Two joints of a robot arm are each driven through three spur stages. This is the large wheel of the second stage; each joint has one, so 3,000 are made a year.
- Pinion: module 2, 16 teeth, 20°, profile shift +0.3, face 41 mm. Ratio 5.44 to 1.
- Centre distance: 102.95 mm, fine-set at assembly by eccentric bushes.
- Shaft: 38.07 mm, with a seat for a 10 × 8 × 22 mm key, 5 mm deep.
- Space along the shaft: 26.7 mm, between the next pinion's teeth and a bearing. Beside that bearing, about 36 mm from the axis, the head of a bush's clamping screw leaves only 25 mm.
- Torque: 360 N m rated, 870 N m peak, both ways.
- Runs in oil. The price leaves no room for ground flanks.

A ratio of 5.44 on 16 teeth asks for 87. The pinion's shift of +0.3 is matched by -0.3 here, which keeps the centres near the plain 103 mm.

At the peak the teeth carry 870 / 0.087 = 10 kN. I make the face 24 mm wide, nearly all the space there is, and use 16MnCr5, case-hardened. I estimate 1,670 MPa on the flanks at the peak, which soft steel would not stand.

The wheel is a plain disc, 176.8 mm across the tips. It is turned, broached, hobbed and hardened, and then only the bore is ground. The flanks keep their run-out from hardening, which the adjustable centres allow for.

The 38 mm bore is shrunk on with 0.07 mm of interference. That should hold about 1,050 N m by itself. The key, in a keyway 3.3 mm deep, backs it up when the torque reverses.

The part in build123d (millimetres):

```python
"""Middle wheel."""

import math
from collections import namedtuple
from build123d import *

Gear = namedtuple("Gear", "module teeth shift width")
Hub = namedtuple("Hub", "bore press key keyway")


def polar(r, angle, centre=(0, 0)):
    return centre[0] + r * math.cos(math.radians(angle)), centre[1] + r * math.sin(math.radians(angle))


MIDDLE_WHEEL = Gear(2, 87, -0.3, 24)
THINNING = 0.08
MIDDLE_HUB = Hub(38, 0.07, (10, 8, 22, 5), 3.3)
WAYS = {"+X": Vector(1, 0, 0), "-X": Vector(-1, 0, 0), "+Y": Vector(0, 1, 0), "-Y": Vector(0, -1, 0), "+Z": Vector(0, 0, 1), "-Z": Vector(0, 0, -1)}


def point(way, level, spot=(0, 0)):
    xyz = list(spot[:2])
    xyz.insert("XYZ".index(way[-1]), level)
    return Vector(xyz)


def place(way, level, spot=(0, 0), turn=0):
    """A frame on a face, Z along way; its X lies turn degrees from the first of the two other axes toward the second."""
    return Plane(point(way, level, spot), x_dir=point(way, 0, polar(1, turn)), z_dir=WAYS[way]).location


def corners(profile):
    """A closed profile (r, z, size) corner by corner: one point if sharp, two for a chamfer (size < 0), three on a radius."""
    out = []
    for a, b, c in zip(profile[-1:] + profile[:-1], profile, profile[1:] + profile[:1]):
        here = Vector(b[:2])
        back, on = (Vector(a[:2]) - here).normalized(), (Vector(c[:2]) - here).normalized()
        if len(b) == 2:
            out.append([here])
        elif b[2] < 0:
            out.append([here - back * b[2], here - on * b[2]])
        else:
            half = math.radians(back.get_angle(on)) / 2
            out.append([here + back * b[2] / math.tan(half), here + (back + on).normalized() * b[2] * (1 / math.sin(half) - 1), here + on * b[2] / math.tan(half)])
    return [[(p.X, p.Y) for p in corner] for corner in out]


def section(profile, where=Location()):
    """The face of a profile, to be revolved about the Z of where."""
    points = [[Vector(r, 0, z) for r, z in corner] for corner in corners(profile)]
    edges = []
    for corner, after in zip(points, points[1:] + points[:1]):
        if len(corner) > 1:
            edges.append(Edge.make_line(*corner) if len(corner) == 2 else Edge.make_three_point_arc(*corner))
        edges.append(Edge.make_line(corner[-1], after[0]))
    return Face(Wire(edges)).moved(where)


def spun(profile, axis="Z", spot=(0, 0)):
    return Solid.revolve(section(profile, place("+" + axis, 0, spot, -100)), 360, Axis(point(axis, 0, spot), WAYS["+" + axis]))


def teeth(gear, level):
    """Involute teeth of 20 degrees, the first on X."""
    m, z, pressure = gear.module, gear.teeth, math.radians(20)
    base, tip, root = m * z / 2 * math.cos(pressure), m * (z / 2 + 1 + gear.shift), m * (z / 2 - 1.25 + gear.shift)

    def half(r):
        angle = math.acos(min(base / r, 1))
        return math.degrees((math.pi / 2 + 2 * gear.shift * math.tan(pressure) - THINNING / m) / z + math.tan(pressure) - pressure - math.tan(angle) + angle)

    radii = [root + (tip - root) * f for f in (0.14, 0.3, 0.5, 0.75, 1)]
    flank = [(root, min(half(root) + math.degrees(0.2 * m / root), 170 / z)), *((r, half(r)) for r in radii)]
    edges = []
    for k in range(z):
        up, down = ([Vector(*polar(r, 360 * k / z + side * a), level) for r, a in flank] for side in (-1, 1))
        after = Vector(*polar(root, 360 * (k + 1) / z - flank[0][1]), level)
        edges += [Edge.make_spline(up), Edge.make_line(up[-1], down[-1]), Edge.make_spline(down[::-1]), Edge.make_line(down[0], after)]
    return Face(Wire(edges))


def bore(d, start, end, lead=0.5):
    return spun([(0, start), (d / 2 + lead, start), (d / 2, start + lead), (d / 2, end - lead), (d / 2 + lead, end), (0, end)])


gear = MIDDLE_WHEEL
hub = MIDDLE_HUB

with BuildPart() as wheel:
    extrude(teeth(gear, 0), gear.width, (0, 0, 1))
    add(bore(hub.bore, 0, gear.width), mode=Mode.SUBTRACT)
    Box(hub.bore / 2 + hub.keyway, hub.key[0], gear.width, align=(Align.MIN, Align.CENTER, Align.MIN), mode=Mode.SUBTRACT)

result = wheel.part
```
